Design the finger that reaches down from a gripper's jaw and presses a soft tip against a drinks cup. 3,000 are needed a year.

Measured from the jaw's lower face:

- The jaw is 8 mm thick and has a reamed 6 mm hole. The finger must sit in it without play and not come out on the far side.
- From 2 to 5 mm the finger passes a slot in a cover plate, 9.34 mm wide and 29.94 mm long. The slot's ends stop it after a stroke of 22 mm.
- The silicone tip has a blind bore 18 mm deep, whose floor lies at 64.15 mm. The tip must stay on in use and come off by hand; its bore will be moulded to suit.
- Side force: 33 N at 72 mm, briefly 67 N.
- Drinks and cleaning agents wet it.

This is a small cantilever that is splashed and knocks against a sheet's edge. Stainless 420 is turned, hardened and ground, for strength and for wear at the slot.

Slot length less stroke gives the diameter: 29.94 − 22 = 7.94 mm, made as 7.938. That leaves 0.7 mm on each side in the slot.

The shank is 6.03 mm across, a press fit in the reamed hole. It is 7.5 mm long and ends 0.5 mm inside the jaw. The step below it stops on the jaw's face and sets the length. The shank is also the weakest section: 67 N × 72 mm / 21.5 mm³ = 224 MPa, well within hardened 420.

A groove 3 mm wide and 0.5 mm deep, from 2 to 5 mm before the free end, takes a bead inside the tip. The tip snaps on and pulls off without tools. A 1 mm chamfer leads it on.

The model, in CadQuery:

```python
"""Finger. z = 0 is the jaw's lower face, and z runs down from it to the free end; the shank lies at negative z."""

import cadquery as cq

PRESS = 0.015
FINGER_D = 7.938
FINGER_END = 232
FINGER_SHANK, TIP_GROOVE, TIP_GROOVE_AT = 6, (3, 0.5), 5  # the groove's width and depth, and its far wall from the finger's end
GRIP_PLATE = 6.35
BEAM_Z = 143.5
CARRIAGE_HIGH = 10
JAW = 8
RAIL_Z = BEAM_Z + GRIP_PLATE
JAW_Z = RAIL_Z + CARRIAGE_HIGH

FINGER_LENGTH = FINGER_END - JAW_Z - JAW
# A closed half section (r, z), to revolve about z
FINGER_SECTION = [(0, 0.5 - JAW), (FINGER_SHANK / 2 - 0.3, 0.5 - JAW), (FINGER_SHANK / 2 + PRESS, 1 - JAW), (FINGER_SHANK / 2 + PRESS, 0), (FINGER_D / 2, 0), (FINGER_D / 2, FINGER_LENGTH - 1),
                  (FINGER_D / 2 - 1, FINGER_LENGTH), (0, FINGER_LENGTH)]

finger = cq.Workplane("XZ").polyline(FINGER_SECTION).close().revolve(360, (0, 0, 0), (0, 1, 0))
groove = (
    cq.Workplane("XY")
    .workplane(offset=FINGER_LENGTH - TIP_GROOVE_AT)
    .circle(FINGER_D)
    .circle(FINGER_D / 2 - TIP_GROOVE[1])
    .extrude(TIP_GROOVE[0])
)

result = finger.cut(groove)
```
